Two identical feet carry an aquarium light on the rim of an open glass tank; design one. Datum: the tank's rim, its outer end face and the hood's centre plane.

- Glass 6 to 10 thick. The foot stands on it and must stop the light slipping lengthwise, with no fastener.
- The hood is 120 wide, its lower edge 13 above the rim. Each 1.6 mm side wall has a groove from 23 to 26.5 up. Behind it is a slot from 54.2 to 58.4 off centre, 23 to 33 up, open at the hood's end.
- On the longest tank the hood body ends 23 inboard of the glass face. Its cap is 6 thick and comes down to 12.5 above the rim.
- Lamp tubes hang down to 14.4 above the rim.
- A rubber pad 7 wide, 5 high and 3 thick at each side must be squeezed 0.7 against the slot's ceiling.

The foot slides by hand at 10 to 30 N and carries 11 N. Splashed daily. 20,000 a year.

The hood rests on two necks, 3 high, that pass through the grooves. Their arms stand 28 mm or more inboard of the glass face, clear of the hood's end on the longest tank. From there two cheeks, 3.5 thick, run low under the cap to the lip.

A short neck alone would cock in the groove, so each carries a guide bar about 54 long with 0.5 play to each side. It bears about 48 mm apart. A push at the lip, 28 lower, gives 2 × 0.3 × 28 / 48 = 0.35, so it slides. Pushed by one arm alone it can still rack.

A notch 6.7 wide near each bar's end pinches the pad. The 3 mm shelf is flat for 26 mm over the glass. A sloping lip drops 6 mm outside it, with four upright ribs that meet the pane.

Moulded PC keeps the long bars stiff. The shelf is open beneath them, so the mould needs no slides.

The model, in CadQuery:

```python
"""Foot."""

from math import cos, radians, sin, tan
import cadquery as cq

DRAFT, SHUT_OFF = 0.5, 3
PLAY = 0.3
WIDTH = 120
WALL = 1.6
GROOVE_Y, GROOVE_W = 10, 3.5
SLOT_DEPTH, SLOT_H = 4.2, 10  # slot that rises behind the groove's upper lip
SLOT_X = WIDTH / 2 - WALL - SLOT_DEPTH
LIFT, FOOT_WALL, CHEEK_T = 13, 3, 3.5
ARM_BACK, ARM_FRONT, ARM_TOP, HEEL_R, ARM_ROOT_R = -46, -28, 27, 20, 3
CHEEK_H, CHEEK_CURVE, TOE_R = 10, [(-13, 9.3), (-2, 6.3), (3.5, 1.5)], 110
LIP_DROP, LIP_ANGLE, LIP_TIP, CREASE_X, CURL_ANGLE = 6, 35, 2.3, 1.2, 35
LIP_RIBS, LIP_RIB_PITCH, LIP_RIB_T = 4, 24, 1.8  # upright ribs under the lip, which meet the glass
GUIDE_L, GUIDE_PLAY, GUIDE_LAND, GUIDE_RAMP, LEAD_IN = 55, 0.5, 12, 3, 0.8
PAD_W = 7
PAD_H = 5
PAD_SQUEEZE = 0.7
PAD_PINCH = 0.3
ARM_Y = WIDTH / 2 + GUIDE_PLAY
LIP_X = LIP_DROP * tan(radians(LIP_ANGLE))
GUIDE_IN, GUIDE_OUT, GUIDE_END = SLOT_X + GUIDE_PLAY, WIDTH / 2 - WALL - GUIDE_PLAY, ARM_FRONT - GUIDE_L
FLOOR_Z, NECK_TOP = LIFT + GROOVE_Y, LIFT + GROOVE_Y + GROOVE_W
NECK_Z, GUIDE_TOP = FLOOR_Z + GUIDE_PLAY, FLOOR_Z + SLOT_H - PLAY
GUIDE_FRONT = ARM_FRONT - (NECK_Z - CHEEK_H) * tan(radians(SHUT_OFF))
PAD_X, PAD_Z = GUIDE_END + GUIDE_LAND / 2, FLOOR_Z + SLOT_H + PAD_SQUEEZE - PAD_H


def lean(height, angle=DRAFT):
    return height * tan(radians(angle))


def heel_point(angle, radius=HEEL_R):
    """Side view: point on the heel's curve, at an angle up from the seat."""
    x = ARM_BACK + lean(NECK_Z, SHUT_OFF) + HEEL_R / tan(radians(45 + SHUT_OFF / 2))
    return x - radius * sin(radians(angle)), HEEL_R - radius * cos(radians(angle))


def foot_underside(angle):
    """Side view, from an angle up the heel, along the seat and down the lip."""
    return (
        cq.Workplane("XZ")
        .moveTo(*heel_point(angle))
        .threePointArc(heel_point(angle / 2), heel_point(0))
        .lineTo(0, 0)
        .lineTo(LIP_X, -LIP_DROP)
        .lineTo(*tip)
    )


def guide_underside():
    """Side view, from the guide bar's end over the land that slides on the slot's floor, and up behind the groove's lip to the neck."""
    land = GUIDE_END + GUIDE_LAND / 2
    return [(GUIDE_END, FLOOR_Z + LEAD_IN), (GUIDE_END + GUIDE_RAMP, FLOOR_Z), (land + GUIDE_RAMP, FLOOR_Z),
            (land + 2 * GUIDE_RAMP, NECK_TOP - GUIDE_PLAY), (ARM_BACK - GUIDE_RAMP, NECK_TOP - GUIDE_PLAY), (ARM_BACK, NECK_Z)]


def guide_window():
    # the shelf is open under each guide bar, so that the mould needs no slide
    grow, tall = lean(NECK_Z + LIP_DROP, SHUT_OFF), NECK_Z + LIP_DROP
    x, inner, outer = GUIDE_FRONT + grow, GUIDE_IN - grow, ARM_Y + lean(tall)
    return (
        cq.Workplane("XY", origin=(0, 0, -LIP_DROP))
        .polyline([(ARM_BACK, inner), (x, inner), (x, outer), (ARM_BACK, outer)])
        .close()
        .workplane(offset=tall)
        .polyline([(ARM_BACK, GUIDE_IN), (GUIDE_FRONT, GUIDE_IN), (GUIDE_FRONT, ARM_Y), (ARM_BACK, ARM_Y)])
        .close()
        .loft()
    )


def guide_bar():
    # keeps the foot from cocking in the slot, and carries the friction pad in a notch
    # it runs behind the groove's upper lip, but the land at its end shows in the groove
    bar = (
        cq.Workplane("XY", origin=(0, 0, FLOOR_Z))
        .polyline([(GUIDE_FRONT, GUIDE_IN), (GUIDE_FRONT, GUIDE_OUT), (GUIDE_END + GUIDE_RAMP, GUIDE_OUT), (GUIDE_END, GUIDE_OUT - LEAD_IN),
                   (GUIDE_END, GUIDE_IN + LEAD_IN), (GUIDE_END + GUIDE_RAMP, GUIDE_IN)])
        .close()
        .extrude(SLOT_H, taper=DRAFT)
    )
    half = (PAD_W - PAD_PINCH) / 2
    half_top = half + lean(GUIDE_TOP - PAD_Z)
    side = (
        cq.Workplane("XZ")
        .polyline([*guide_underside(), (GUIDE_FRONT, NECK_Z), (GUIDE_FRONT - lean(GUIDE_TOP - NECK_Z, SHUT_OFF), GUIDE_TOP),
                   (PAD_X + half_top, GUIDE_TOP), (PAD_X + half, PAD_Z), (PAD_X - half, PAD_Z), (PAD_X - half_top, GUIDE_TOP),
                   (GUIDE_END + GUIDE_RAMP / 2, GUIDE_TOP), (GUIDE_END, GUIDE_TOP - LEAD_IN)])
        .close()
        .extrude(-WIDTH)
    )
    return bar.intersect(side)


def cheek_path(y):
    """Top view: straight along the arm, then curving in toward the lip."""
    r = TOE_R + y - ARM_Y
    middle, end = [(ARM_FRONT + r * sin(radians(a)), y - r + r * cos(radians(a))) for a in (12.5, 25)]
    return cq.Workplane().moveTo(ARM_BACK, y).lineTo(ARM_FRONT, y).threePointArc(middle, end)


def lip_rib():
    grow, length = lean(LIP_DROP, 2 * DRAFT), LIP_X + 1
    rib = (
        cq.Workplane("XY", origin=(grow + length / 2, 0, -LIP_DROP))
        .rect(length, LIP_RIB_T)
        .workplane(offset=LIP_DROP)
        .rect(length + 2 * grow, LIP_RIB_T + 2 * grow)
        .loft()
    )
    under_lip = cq.Workplane("XZ").polyline([(0, 0), (0, -LIP_DROP), (LIP_X, -LIP_DROP)]).close().extrude(WIDTH, both=True)
    return rib.intersect(under_lip)


tip, outer = (LIP_X + LIP_TIP, -LIP_DROP), ARM_Y + CHEEK_T

# end view: the cheek, and the neck that passes through the groove
end_points = [(ARM_Y - lean(NECK_Z + LIP_DROP), -LIP_DROP), (outer + lean(ARM_TOP + LIP_DROP), -LIP_DROP), (outer, ARM_TOP),
              (ARM_Y, ARM_TOP), (ARM_Y, NECK_TOP), (GUIDE_OUT - 1, NECK_TOP), (GUIDE_OUT - 1, NECK_Z), (ARM_Y, NECK_Z)]
end = (
    cq.Sketch()
    .polygon([*end_points, end_points[0]])
    .vertices(cq.NearestToPointSelector((outer, ARM_TOP, 0)))
    .fillet(0.8)
)
# side view
side = (
    foot_underside(90 - SHUT_OFF)
    .spline([*reversed(CHEEK_CURVE), (ARM_FRONT, CHEEK_H)], includeCurrent=True)
    .lineTo(ARM_FRONT - lean(ARM_TOP - CHEEK_H, SHUT_OFF), ARM_TOP)
    .lineTo(ARM_BACK + lean(ARM_TOP - NECK_Z), ARM_TOP)
    .lineTo(ARM_BACK, NECK_Z)
    .close()
    .extrude(-WIDTH)
    .edges(cq.NearestToPointSelector((ARM_FRONT, WIDTH / 2, CHEEK_H)))
    .fillet(ARM_ROOT_R)
)
cheek = (
    cq.Workplane("YZ", origin=(ARM_BACK, 0, 0))
    .placeSketch(end)
    .sweep(cheek_path(ARM_Y), transition="transformed")
    .intersect(side)
    .union(guide_bar())
)

# shelf and lip
shelf_r = HEEL_R - FOOT_WALL
plan = cheek_path(ARM_Y + CHEEK_T / 2).vLineTo(0).hLineTo(ARM_BACK).close().extrude(ARM_TOP, both=True)
foot = (
    foot_underside(CURL_ANGLE)
    .lineTo(CREASE_X, FOOT_WALL)
    .lineTo(*heel_point(0, shelf_r))
    .threePointArc(heel_point(CURL_ANGLE / 2, shelf_r), heel_point(CURL_ANGLE, shelf_r))
    .close()
    .extrude(-WIDTH)
    .intersect(plan)
    .union(cheek)
    .cut(guide_window())
    .mirror("XZ", union=True)
)
rib = lip_rib()
for i in range(LIP_RIBS):
    foot = foot.union(rib.translate((0, (i - (LIP_RIBS - 1) / 2) * LIP_RIB_PITCH, 0)))

result = foot
```
